- Crossbar between the two posts of an easel; it carries the central mast. One sits low and one high, and both are the same piece.
- The posts' inner faces are 318 mm apart. Each has a mortise 44.2 mm high, 8.2 mm thick and 25 mm deep, centred 10 mm in front of the post's back. The rail's back is flush with the posts.
- The mast stands against the middle of the rail's front, which must lie 20 mm in front of the posts' back.
- Two 5 mm countersunk screws enter the mast from behind. From the rail's centre, seen from the back, one is 7 mm left and 13 mm up, the other 7 mm right and 13 mm down.
- Worst load: a falling tray puts an estimated 2.75 kN downward on the middle of each rail.
- 600 a year.

The falling tray decides the height. Taken as simply supported, the rail sees 2,750 × 318 / 4 = 219 N m. At 60 mm high and 20 mm thick, with chamfers and screw holes taken off, the section modulus is about 10,000 mm³. That gives 22 MPa, which ash carries with a good margin.

Each end has a central tenon 44 × 8 mm and 24 mm long, so the shoulders bear all round it and resist racking. The 6 mm cheeks in front and behind put the tenon 10 mm from the back, where the mortise is.

Planed ash is routed to shape with the grain lengthwise. The two 5.5 mm holes are countersunk so that the heads lie 0.8 mm under the back face. The 5 mm chamfers stop 18 mm short of the posts.

The part in FreeCAD (millimetres):

```python
"""Rail."""

import math

import FreeCAD as App
import Part
from FreeCAD import Vector

RAIL_TENON = (44, 8, 24)
CHAMFER = 5
CHAMFER_STOP, RUN_OUT_R = 18, 30  # a stopped chamfer sweeps out short of each joint
MAST_SCREW = (5, 40)  # upper rail
SUNK = 0.8  # heads lie this far under the back face
INSIDE_W = 318
RAIL_H = 60
RAIL_T = 20
MAST_SCREWS = [(-7, 13), (7, -13)]  # (x, z) from a rail's middle


def clearance_d(screw):
    return screw[0] + 0.5


def run_out(size):
    return math.sqrt(RUN_OUT_R**2 - (RUN_OUT_R - size) ** 2)


def centred_box(x, y, z):
    return Part.makeBox(x, y, z, Vector(-x / 2, -y / 2, -z / 2))


def stopped_chamfers(width, thickness, size):
    """The waste along both edges of the face that looks toward the back."""
    length = INSIDE_W - 2 * CHAMFER_STOP - 2 * run_out(size)
    x = length / 2
    y = 2 * size - thickness / 2
    z = width / 2 - size + RUN_OUT_R
    a = Vector(-x, y, z - RUN_OUT_R)
    b = Vector(x, y, z - RUN_OUT_R)
    c = Vector(x, y, z + RUN_OUT_R)
    d = Vector(-x, y, z + RUN_OUT_R)
    slot = Part.Wire([
        Part.LineSegment(a, b).toShape(),
        Part.Arc(b, Vector(x + RUN_OUT_R, y, z), c).toShape(),
        Part.LineSegment(c, d).toShape(),
        Part.Arc(d, Vector(-x - RUN_OUT_R, y, z), a).toShape(),
    ])
    waste = Part.Face(slot).extrude(Vector(0, -4 * size, 0))
    rim = [e for e in waste.Edges if all(abs(v.Y - y) < 1e-5 for v in e.Vertexes)]
    waste = waste.makeChamfer(2 * size, rim)
    return waste.fuse(waste.mirror(Vector(0, 0, 0), Vector(0, 0, 1)))


def cross_member(width, thickness, tenon, size):
    """A flat bar along X, with a tenon at each end and four stopped chamfers."""
    waste = stopped_chamfers(width, thickness, size)
    bar = centred_box(INSIDE_W, thickness, width)
    bar = bar.fuse(centred_box(INSIDE_W + 2 * tenon[2], tenon[1], tenon[0])).removeSplitter()
    return bar.cut(waste).cut(waste.mirror(Vector(0, 0, 0), Vector(0, 1, 0)))


rail = cross_member(RAIL_H, RAIL_T, RAIL_TENON, CHAMFER)
head_r = MAST_SCREW[0] + SUNK
for x, z in MAST_SCREWS:
    start = Vector(x, -RAIL_T / 2, z)
    hole = Part.makeCylinder(clearance_d(MAST_SCREW) / 2, RAIL_T, start, Vector(0, 1, 0))
    sink = Part.makeCone(head_r, 0, head_r, start, Vector(0, 1, 0))
    rail = rail.cut(hole.fuse(sink))

result = rail.removeSplitter()
Part.show(result)
```
